This is the upright plate of a stacker's lift carriage; it joins the forks to the guides. Heights are from the floor with the forks lowest, and y is from the middle.

- Two forks run through it at y = ±234: channels open downward, 158 wide, tops at 90, outer bends R14. Each brings 4.9 kN, 600 mm behind the pallet stop.
- A heel plate, 20 thick, lies on its rear face round each fork and forms that stop.
- Guide plates stand on its front face at y = ±236. Chain lugs at ±57 pull up with 5.4 kN each.
- Chassis feet, y 374 to 394, have their tops at 40.
- Two M12 x 1 sensors go through at y = ±185, height 115. A junction box needs two M5 holes at y = 155, heights 149 and 211.
- An edge band 6 thick goes round sides and top; the total width limit is 840.

We build 1,000 a year.

The forks' moment decides this plate. Each fork brings 4.9 kN × 600 mm = 2.9 kN·m. I let the fork pass right through and weld it on the heel plate's rear face and on this plate's front face. With 25 mm here and 20 in the heel plate, the welds are 45 apart and share the moment as a couple of about 65 kN. A thinner plate would shorten that arm.

The guide plates stand almost in line with the forks, so the moment hardly has to cross the plate.

The notches are 159 wide with R14 corners, which leaves 0.5 on each side of a fork for fit-up. The lower edge is 10 above the floor. Outside y = 369 it steps up to 43, clear of the feet by 3. The plate is 822 wide, so the band brings it to 834. It is plasma-cut from S355 and then tapped for the sensors and the box.

The part in build123d (millimetres):

```python
"""Carriage plate."""

from math import radians, tan
from build123d import *

PITCH = {3: 0.5, 4: 0.7, 5: 0.8, 6: 1, 8: 1.25, 10: 1.5, 12: 1.75}
PLATE_T = 20
BREAK = 0.3  # chamfer of the cut edges that a hand meets
SIDES = (-1, 1)
SKIRT_Y = 400
SKIRT_T = 6
FOOT_Z = 15
FOOT_H = 25
LEG_Y = 234
BACK_Y = 417
BACK_Z0 = 10
BACK_Z1 = 373
BAND_T = 6
BAND_R = 20
BACK_T = 25
FORK_Z = 90
FORK_W = 158
FORK_T = 6
FORK_R = 8
FORK_NOTCH = (FORK_W / 2 + 0.5, FORK_R + FORK_T)  # half width and corner radius of the notches that the forks are welded into
BOX_AT = (155, 180)
HEEL_SWITCH = (185, FORK_Z + 25)  # looks at the edge of a pallet's deck, which is 44 thick in EN 13698


def pair(dx, dy):
    return [(s * dx / 2, s * dy / 2) for s in SIDES]


def about(at, points):
    return [(at[0] + x, at[1] + y) for x, y in points]


BOX_HOLES = pair(0, 62)


def path(points):
    """The edges along points."""
    spots, edges = [Vector(*p[:2]) for p in points], []
    last = spots[0]
    for point, before, at, after in zip(points[1:], spots, spots[1:], spots[2:]):
        a, b = (at - before).normalized(), (after - at).normalized()
        reach = point[2] * tan(radians(a.get_angle(b)) / 2) if len(point) > 2 else 0
        if (at - a * reach - last).length > 1e-6:
            edges.append(Edge.make_line(last, at - a * reach))
        if reach:
            edges.append(Edge.make_tangent_arc(at - a * reach, a, at + b * reach))
        last = at + b * reach
    return edges + [Edge.make_line(last, spots[-1])] * ((spots[-1] - last).length > 1e-6)


def outline(points):
    """The face inside points; the first is a sharp corner, or the outline starts between the last and the first."""
    start = [points[0] if len(points[0]) == 2 else tuple((a + b) / 2 for a, b in zip(points[0][:2], points[-1][:2]))]
    face = Face(Wire(path(start + list(points[len(points[0]) == 2:]) + start)))
    return face if face.normal_at().Z > 0 else -face


def across(half):
    """The points on the +x side, with their images on the -x side before them."""
    return [(-p[0], *p[1:]) for p in half[::-1]] + list(half)


def boss(d, z0, z1, points=((0, 0),), on=Plane.XY, mode=Mode.ADD):
    """Round bosses from z0 to z1 along the normal of the plane."""
    with Locations(*[on.location * Pos(x, y, (z0 + z1) / 2) for x, y in points]):
        Cylinder(d / 2, z1 - z0, mode=mode)


def holes(d, z0, z1, points=((0, 0),), on=Plane.XY):
    boss(d, z0, z1, points, on, Mode.SUBTRACT)


def tapped(d, depth, points, on):
    """Blind tapped holes under the plane, drilled three pitches deeper."""
    holes(d, -depth, 0, points, on)
    holes(round(d - PITCH[d], 1), -depth - 3 * PITCH[d], 0, points, on)


def break_edges(blank, t, size, holes_too=False):
    """Chamfers the cut edges on both faces of a sheet or plate t thick, or both ends of a section t long; round holes only if asked. A size of 0 leaves it as cut."""
    normals = {}
    for face in blank.faces():
        for edge in face.edges():
            normals.setdefault(edge, []).append(face.normal_at(edge @ 0.5))
    if size:
        chamfer([e for e, n in normals.items() if n[0].get_angle(n[-1]) > 60 and (holes_too or not e.is_closed) and abs(e.length - t) > t / 100], size)


edge = BREAK

with BuildPart() as plate:  # the forks pass through it and their heel plates, and are welded to both outer faces
    y, top, toe, heel = BACK_Y - BAND_T, BACK_Z1 - BAND_T, SKIRT_Y - SKIRT_T - PLATE_T - 5, FOOT_Z + FOOT_H + 3
    gap, bend = FORK_NOTCH
    half = [(LEG_Y - gap, BACK_Z0), (LEG_Y - gap, FORK_Z, bend), (LEG_Y + gap, FORK_Z, bend), (LEG_Y + gap, BACK_Z0), (toe, BACK_Z0), (toe, heel, 4), (y, heel), (y, top, BAND_R - BAND_T)]
    extrude(Plane.YZ * outline(across(half)[1:] + across(half)[:1]), BACK_T)
    holes(12, 0, BACK_T, [(s * HEEL_SWITCH[0], HEEL_SWITCH[1]) for s in SIDES], Plane.YZ)
    tapped(5, 10, about(BOX_AT, BOX_HOLES), Plane.YZ.offset(BACK_T))
    break_edges(plate, BACK_T, edge)

result = plate.part
```
